- Visible buckle on a toy dog's collar. It looks real but is never opened.
- Strap: 11 mm wide, 1.5 mm thick, two layers at the buckle with up to 0.5 mm between them. Each layer can have a 3 mm hole there.
- Both strap ends are stitched down beyond the buckle, so it only has to stay in the loop.
- A child may grab it and pull straight away from the neck with 90 N.
- It lies against plush and near faces: no sharp edges, nothing standing out.
- Bright metal look, indoor use.
- Quantity: 50,000 a year.

The 90 N pull has to reach the strap through a thin bar behind it, and that bar decides the material. It spans 11.6 mm and is 1.35 mm thick and about 2.7 mm wide. As a simple beam it sees 90 × 11.6/8 = 130 N mm, or roughly 160 MPa. Unfilled plastic would break; die-cast zinc carries it and takes a chrome finish.

The frame is 16 by 15.2 mm and 1.8 mm thick, with 2.5 mm corner radii and chamfered outer edges. Both strap layers pass under its end bars and over the middle bar. The passage is 3.6 mm deep for layers that need up to 3.5 mm.

A fixed stud of 2.3 mm stands on the middle bar and goes through the 3 mm holes, so the buckle can't slide along. It ends 0.6 mm below the frame's outer face, where it can't scratch. With no hinged prong, the buckle is a single casting; a core through the frame forms the stud and the bar's upper face, where the strap lies.

The model, in CadQuery:

```python
"""Buckle. A stud buckle: both layers of the strap lie under its end bars and over its middle bar.

It is drawn face down: Z points to the neck, and z = 0 is the outer face of the strap's inner layer.
"""

import math
import cadquery as cq

COLLAR_WIDE = 11
COLLAR_THICK = 1.5
COLLAR_R = (32.2, 33.2)
STUD_X, STUD_D, BUCKLE_HALF, BUCKLE_BAR = -2, 2.3, 8, 1.8
BUCKLE_RAIL, BUCKLE_FACE = COLLAR_WIDE / 2 + 0.3, -2 * (COLLAR_R[1] - COLLAR_R[0]) - 0.05
RIB = 1.4


def spread(length, draft):
    return abs(length) * math.tan(math.radians(draft))


def level(z):
    return cq.Workplane("XY", origin=(STUD_X, 0, z))


def peg(d, root, tip, draft):
    """A round post along Z, d across at its tip and wider by the draft at its root, which is above the tip."""
    length = root - tip
    return cq.Workplane(obj=cq.Solid.makeCone(d / 2, d / 2 + spread(length, draft), length, cq.Vector(STUD_X, 0, tip)))


def strap_passage():
    return level(BUCKLE_FACE).rect(5, 2 * BUCKLE_RAIL).extrude(COLLAR_THICK + 0.05 - BUCKLE_FACE, taper=2)


opening = (
    level(BUCKLE_FACE)
    .rect(2 * BUCKLE_HALF - 4, 2 * BUCKLE_RAIL)
    .extrude(-BUCKLE_BAR)
    .edges("|Z")
    .fillet(0.8)
)
frame = (
    level(BUCKLE_FACE)
    .rect(2 * BUCKLE_HALF, 2 * (BUCKLE_RAIL + BUCKLE_BAR))
    .extrude(-BUCKLE_BAR)
    .edges("|Z")
    .fillet(2.5)
    .faces("<Z")
    .edges()
    .chamfer(0.5)
    .cut(opening)
)
bridge = (
    level(BUCKLE_FACE)
    .rect(3, 2 * (BUCKLE_RAIL + BUCKLE_BAR - 0.1))
    .extrude(COLLAR_THICK + RIB - BUCKLE_FACE, taper=2)
    .cut(strap_passage())
)

result = frame.union(bridge).union(peg(STUD_D, COLLAR_THICK + 0.1, BUCKLE_FACE - 1.2, 1))
```
